Please design the plate that closes the electronics bay in the underside of a bedside ventilator and carries the motor driver.

Datum: the bay's front left corner seen from above, x right, y rearward, in mm. The opening is 148 × 218 with 6 mm corner radii. Six posts with M3 threads end 6 above the underside, at (4.5, 34), (136, 4.5), (4.5, 109), (143.5, 109), (4.5, 192) and (143.5, 192).

The driver (0.28 kg, 4 W loss) has M3 holes at x 28 and 76, y 48 and 160. Its plugs reach x 100. A relay socket covers x 42 to 64, y 167.5 to 192.5. Its single M4 screw is at (53, 198.5), and it must not turn.

Drips must run out and air must get in. Keep plain spots for 12 mm feet at (130, 14), (130, 92), (130, 209) and (18, 92). Only the feet may stand below the underside. We need 30 a year.

The plate has to fill the opening flush, carry a light driver and let water out. At 30 a year a flat PETG print does this without tooling.

It is 6 mm thick, which fills the depth up to the posts. It also gives 6 mm long M3 inserts their full length, in 4 mm holes under the driver. A 0.3 mm gap all round lets it drop in, and the top edge is chamfered to find the opening. The six M3 screws are countersunk so that nothing projects below.

Thirteen slots, each 28 × 3 mm at 8 mm pitch, lie beside the driver at x 94 to 122. They open about 13 × 82 = 1,070 mm² for drips and cooling air, and stay clear of the feet. The relay socket has one M4 insert in a 5 mm hole. A rib 2 mm high stands 0.3 mm in front of the socket and stops it from turning.

The model, in FreeCAD:

```python
"""Bay cover."""

import FreeCAD as App
import Part
from FreeCAD import Vector

BAY_X0, BAY_X1, BAY_Y0, BAY_Y1, BAY_R = 160, 308, 8, 226, 6  # the bay's sides and corner radius; x and y count from the front left corner of the ventilator's base until here() shifts them to the bay's
VENT_W = 3
VENT_PITCH = 8
BAY_COVER_T = 6
COVER_GAP = 0.3
BAY_SCREWS = [(BAY_X0 + 4.5, 42), (296, BAY_Y0 + 4.5), *[(x, y) for x in (BAY_X0 + 4.5, BAY_X1 - 4.5) for y in (117, 200)]]
DRIVER_X, DRIVER_Y = 212, 112
SUMP_AT, SUMP_L, SUMP_COUNT = (268, 112), 28, 13  # slots beside the driver drain the bay
DRIVER_PITCH = 112
RELAY_X = 202
RELAY_Y = 188
RELAY_SOCKET = (22, 25, 17)
RELAY_TAB_AT = (11, 18.5)
RELAY_RIB = 2
LEAD_IN = 0.5
CLEARANCE = {2: 2.4, 2.5: 2.9, 3: 3.4, 4: 4.5, 5: 5.5}  # screw holes; a heat-set insert's hole is its thread + 1
RELAY_SCREW = (RELAY_X + RELAY_TAB_AT[0], RELAY_Y + RELAY_TAB_AT[1])
DRIVER_SCREWS = [(DRIVER_X + i * 12, DRIVER_Y + k * DRIVER_PITCH / 2) for i in (-2, 2) for k in (-1, 1)]


def countersunk(thread, place):
    """Hole for an ISO 10642 screw, with its head at the place and its shank upwards."""
    r, head = CLEARANCE[thread] / 2, 1.12 * thread + 0.05
    shank = Part.makeCylinder(r, BAY_COVER_T + 2, place - Vector(0, 0, 1))
    return shank.fuse(Part.makeCone(head, r, head - r, place))


def slot(length, width, height, centre):
    """Upright slot along x, round at both ends."""
    r = width / 2
    a = length / 2 - r
    outline = Part.Wire([
        Part.LineSegment(centre + Vector(-a, -r, 0), centre + Vector(a, -r, 0)).toShape(),
        Part.Arc(centre + Vector(a, -r, 0), centre + Vector(a + r, 0, 0), centre + Vector(a, r, 0)).toShape(),
        Part.LineSegment(centre + Vector(a, r, 0), centre + Vector(-a, r, 0)).toShape(),
        Part.Arc(centre + Vector(-a, r, 0), centre + Vector(-a - r, 0, 0), centre + Vector(-a, -r, 0)).toShape(),
    ])
    return Part.Face(outline).extrude(Vector(0, 0, height))


here = lambda places, z: [Vector(x - BAY_X0, y - BAY_Y0, z) for x, y in places]

cover = Part.makeBox(BAY_X1 - BAY_X0 - 2 * COVER_GAP, BAY_Y1 - BAY_Y0 - 2 * COVER_GAP, BAY_COVER_T, Vector(COVER_GAP, COVER_GAP, 0))
cover = cover.makeFillet(BAY_R, [e for e in cover.Edges if e.BoundBox.ZLength > BAY_COVER_T / 2])
cover = cover.makeChamfer(LEAD_IN, [e for e in cover.Edges if e.CenterOfMass.z > BAY_COVER_T - 0.001])

rib_at = here([(RELAY_X, RELAY_Y - RELAY_SOCKET[1] / 2 - COVER_GAP)], BAY_COVER_T)[0]
rib = Part.makeBox(RELAY_SOCKET[0], RELAY_RIB, RELAY_RIB, rib_at - Vector(0, RELAY_RIB, 0))
cover = cover.fuse(rib).removeSplitter()

sump = here([SUMP_AT], -1)[0]
cuts = [
    slot(SUMP_L, VENT_W, BAY_COVER_T + 2, sump + Vector(0, (i - (SUMP_COUNT - 1) / 2) * VENT_PITCH, 0))
    for i in range(SUMP_COUNT)
]
cuts += [Part.makeCylinder(2, BAY_COVER_T + 2, place) for place in here(DRIVER_SCREWS, -1)]
cuts += [Part.makeCylinder(2.5, BAY_COVER_T + 2, place) for place in here([RELAY_SCREW], -1)]
cuts += [countersunk(3, place) for place in here(BAY_SCREWS, 0)]
for tool in cuts:
    cover = cover.cut(tool)

result = cover
Part.show(result)
```
